Two trolleys run on one overhead beam. The driven one pulls and pushes the other through this link, which also carries the cables between them.

- Ball centres of the two joints: 681 mm apart, level with each other.
- Each joint is a male M10 rod end, right-hand thread, with 48 mm from ball centre to stud end. The last 29 mm are threaded.
- Each stud takes a 5 mm lock nut, and the length must adjust by a few millimetres.
- Up to 2.5 kN of push when the trolleys run into a buffer, and less in pull.
- Seven cables are strapped along it with ordinary ties.
- Indoors. Three a year.

Push decides the section, because a long thin link buckles before it crushes. A 16 mm round bar over 681 mm buckles at about 14.4 kN, nearly six times the 2.5 kN. At 12 mm it would still hold 4.5 kN, but an M10 thread in its end would leave a wall of only 1 mm. At 16 mm the wall is 3 mm.

I saw bright S235 bar to 625 mm, so each ball stands 28 mm off the bar's end. The stud then reaches 20 mm into a thread 23 mm deep, which leaves 3 mm to shorten at each end, and the lock nut fits in front. The plain round surface suits the cable ties. Nothing is welded, so the bar stays straight and needs only zinc plating.

The model, in build123d:

```python
"""Tow bar."""

from collections import namedtuple
from build123d import *

Bore = namedtuple("Bore", "at along d depth kind")  # kind: drill, tap, ream, sink, or stud for a male thread
PITCH = {3: 0.5, 4: 0.7, 5: 0.8, 6: 1, 8: 1.25, 10: 1.5, 12: 1, 16: 2}  # coarse threads, except the fine M12 x 1
SINK = {4.5: 9, 6.6: 13.5, 9: 18}  # ISO 10642 countersinks, by clearance hole
DRIVE_X, IDLER_X = 140, -625
TOW_X = 42
TOW_D = 16
EYE_SET = 28  # from a rod end's ball to the tow bar
TOW_PINS = (DRIVE_X - TOW_X, IDLER_X + TOW_X)
TOW_L = TOW_PINS[0] - TOW_PINS[1] - 2 * EYE_SET
TOW_BAR_HOLES = [Bore((0, 0, 0), (0, 0, 1), 10, 23, "tap"), Bore((0, 0, TOW_L), (0, 0, -1), 10, 23, "tap")]
SUBTRACT = Mode.SUBTRACT
STANDING = (Align.CENTER, Align.CENTER, Align.MIN)


def rod(d, start, end, mode=Mode.ADD):
    run = Vector(end) - Vector(start)
    with Locations(Plane(origin=start, z_dir=run).location):
        Cylinder(d / 2, run.length, align=STANDING, mode=mode)


def disc(d, z0, z1, mode=Mode.ADD, at=(0, 0)):
    rod(d, (*at, min(z0, z1)), (*at, max(z0, z1)), mode)


def drill(holes, blind=False):
    """Threads stand at their major diameter; a blind one has three pitches of core hole under it."""
    for hole in holes:
        with Locations(Plane(origin=hole.at, z_dir=hole.along).location):
            Cylinder(hole.d / 2, hole.depth, align=STANDING, mode=SUBTRACT)
            if hole.kind == "sink":
                Cone(SINK[hole.d] / 2, hole.d / 2, (SINK[hole.d] - hole.d) / 2, align=STANDING, mode=SUBTRACT)
            if blind:
                Cylinder((hole.d - PITCH[hole.d]) / 2, hole.depth + 3 * PITCH[hole.d], align=STANDING, mode=SUBTRACT)


with BuildPart() as bar:
    disc(TOW_D, 0, TOW_L)
    drill(TOW_BAR_HOLES, blind=True)

result = bar.part
```
